Each rear corner of a cleaning robot has a glowing blue bar that shows its state. Design the lens, which also carries the LED board. Datum: the shell's outer surface at the middle of the opening; depth runs inward.

- Shell: 4 mm plastic, curved to 150 mm radius about an upright axis. From 59 mm off the middle toward the robot's tail it runs on at 340 mm radius.
- Opening: 149 × 33 mm with 12.5 mm corner radii, cut straight in.
- The lens goes in from inside and is bonded there.
- Board: flat, 120 × 22 mm, nine LEDs, its front 27 mm deep at the middle. Two 2.9 mm tapping screws, 108 mm apart, from behind.
- The light should look even, without bright dots.
- Takes knocks from trolleys and door frames.
- 600 a year.

Knocks and an even glow both point to polycarbonate with a diffusing filler. At 600 a year a small mould pays, and it forms lens, flange and board posts in one shot.

The face follows the shell's curve and stands 1.5 mm proud. It is 2.5 mm thick. Behind the opening a flange, 2 mm thick, reaches about 5.5 mm past the edge all round, with 0.2 mm left for adhesive. A blow from outside is carried by that bond alone, which is the weak point.

From 59 mm off the middle, face and flange turn to the shell's flatter 340 mm curve. With 150 mm to the end, the face would end only 1 mm proud there, and the gap for adhesive would grow to 0.9 mm at the opening's edge and 1.5 mm at the flange's rim, where a thin adhesive would leave the lens loose. The two ends therefore differ, but top and bottom are alike: the lens of the left corner, turned upside down, fits the right one, and one mould serves both.

The flat board sits behind a curved lens, so the LEDs have 26 mm to spread their light in the middle and about 16 mm at the posts.

Two 6 mm posts rise from the back of the face to the board. Their 2.4 mm holes stop short of the face and take the tapping screws. Face and hollow have 1° of draft, the posts 0.6°.

The part in FreeCAD (millimetres):

```python
"""Tail light. Diffuser that follows the shell's corner, with a bonding flange and two posts for the LED board.

Drawn for the left corner, with the robot's tail toward +x; on the right corner it sits upside down.
"""

import math
import FreeCAD as App
import Part
from FreeCAD import Vector

SIDES = (-1, 1)  # left, right

WALL = 4
MOULD_DRAFT = 1
CORNER_R = 150
TAIL_R = 340
TAIL_FROM = 59  # off the middle, where the shell turns flatter toward the tail
LAMP_L = 148
LAMP_H = 32
LAMP_R = 12
LAMP_BOARD_DEPTH = 27
LAMP_HOLES = 108
LENS_BACK = WALL + 2.2


def pane(w, h, r, z):
    """Outline of a rectangle with rounded corners, centred on the z axis."""
    x, y = w / 2 - r, h / 2 - r
    up = Vector(0, 0, 1)

    def line(x0, y0, x1, y1):
        return Part.LineSegment(Vector(x0, y0, z), Vector(x1, y1, z)).toShape()

    return Part.Wire([
        line(-x, -h / 2, x, -h / 2),
        Part.makeCircle(r, Vector(x, -y, z), up, 270, 360),
        line(w / 2, -y, w / 2, y),
        Part.makeCircle(r, Vector(x, y, z), up, 0, 90),
        line(x, h / 2, -x, h / 2),
        Part.makeCircle(r, Vector(-x, y, z), up, 90, 180),
        line(-w / 2, y, -w / 2, -y),
        Part.makeCircle(r, Vector(-x, -y, z), up, 180, 270),
    ])


def ring(outer, inner):
    """Section of a layer that follows the shell, round the corner and on along the flatter tail; it ends beyond the flange."""
    corner = Vector(0, 0, -CORNER_R)
    bend = Vector(TAIL_FROM, 0, math.sqrt(CORNER_R ** 2 - TAIL_FROM ** 2))  # from both centres to where the arcs meet
    bend.normalize()
    tail = corner - bend * (TAIL_R - CORNER_R)

    def arc(centre, r, *angles):
        return Part.Arc(*[centre + App.Rotation(Vector(0, -1, 0), a).multVec(bend) * r for a in angles])

    under = [arc(corner, CORNER_R + inner, 63, 30, 0), arc(tail, TAIL_R + inner, 0, -4, -9)]
    over = [arc(tail, TAIL_R + outer, -9, -4, 0), arc(corner, CORNER_R + outer, 0, 30, 63)]
    curves = [
        *under,
        Part.LineSegment(under[1].EndPoint, over[0].StartPoint),
        *over,
        Part.LineSegment(over[1].EndPoint, under[0].StartPoint),
    ]
    return Part.Face(Part.Wire([c.toShape() for c in curves]))


def patch(outer, inner, grow, draft=MOULD_DRAFT):
    layer = ring(outer, inner).translated(Vector(0, -LAMP_H, 0)).extrude(Vector(0, 2 * LAMP_H, 0))
    w, h, r = LAMP_L + 2 * grow, LAMP_H + 2 * grow, LAMP_R + grow
    base = pane(w, h, r, -35)
    if draft:
        inset = 40 * math.tan(math.radians(draft))
        top = pane(w - 2 * inset, h - 2 * inset, r - inset, 5)
        block = Part.makeLoft([base, top], True, True)
    else:
        block = Part.Face(base).extrude(Vector(0, 0, 40))
    return layer.common(block)


lens = patch(1.5, -LENS_BACK, 0.4)
lens = lens.fuse(patch(-WALL - 0.2, -LENS_BACK, 6, draft=0)).removeSplitter()
lens = lens.cut(patch(-1, -LENS_BACK - 1, -2))
slope = math.tan(math.radians(0.6))
for s in SIDES:
    foot = Vector(s * LAMP_HOLES / 2, 0, -LAMP_BOARD_DEPTH)
    high = LAMP_BOARD_DEPTH - 10
    lens = lens.fuse(Part.makeCone(3, 3 + high * slope, high, foot)).removeSplitter()
    lens = lens.cut(Part.makeCone(1.2, 1.2 - 15.5 * slope, 15.5, foot))

result = lens.removeSplitter()
Part.show(result)
```
